A hydraulic cylinder pushes the telescopic boom out, and its rod end needs a fixed point at the boom's rear. Datum is the rod's axis. The boom's side plates are 128 mm apart inside, centred on it. The top plate's underside is 74 mm above, and its rear end meets the front of this part. The rod ends in a block 70 mm wide and 60 mm high that bears on the front, with an M20 thread running on through to a nut behind. Extending, it pushes backward with up to 43 kN; drawing in, it pulls with about half that. Two oil hoses cross 80 mm below the axis and need a clear way. 120 a year.

43 kN arrives in the middle of a 128 mm gap, so this is a beam between the side plates. A plain square of S355 plate, 128 × 128 mm and 20 mm thick, is enough.

Taken as simply supported, with the push spread over the rod's 70 mm block, it bends with 21.5 kN × 46.5 mm = 1.0 kN·m. Across the 22 mm hole, 106 mm of height remains, and the stress is about 140 MPa. The welded ends are stiffer than that assumes.

The upper edge stands 76 mm above the axis, 2 mm up the top plate's end, so the two can be welded. The lower edge stops 52 mm below the axis and leaves the hoses their way. The hole's 2 mm of play lets the rod find its line before the nut is tightened. Laser cutting finishes the part.

CAD program (CadQuery, mm):

```python
"""Boom anchor. y is up, the rod's axis lies at y = 152, and the front is the face at z = 20."""

import cadquery as cq

CLEAR = {3: 3.4, 4: 4.5, 5: 5.5, 6: 6.6, 8: 9, 10: 11, 12: 13.5, 16: 17.5, 20: 22, 30: 33}  # ISO 273 medium
LINE = 152  # centre line of the sections
PAD_GAP = 9
MID = (110, 130)
OUTER_HALF = MID[0] / 2 + PAD_GAP
OUTER_HIGH = MID[1] / 2 + PAD_GAP
ANCHOR_T = 20
ANCHOR_LOW = 100

result = (
    cq.Workplane("XY", origin=(0, ANCHOR_LOW, 0))
    .rect(2 * OUTER_HALF, 2 * (LINE + OUTER_HIGH - ANCHOR_LOW + 2))
    .extrude(ANCHOR_T)
    .intersect(
        cq.Workplane("XY", origin=(0, ANCHOR_LOW, 0)).box(
            2 * OUTER_HALF,
            LINE + OUTER_HIGH - ANCHOR_LOW + 2,
            ANCHOR_T,
            centered=(True, False, False),
        )
    )
    .cut(cq.Workplane("XY", origin=(0, LINE, 0)).circle(CLEAR[20] / 2).extrude(ANCHOR_T))
)
```
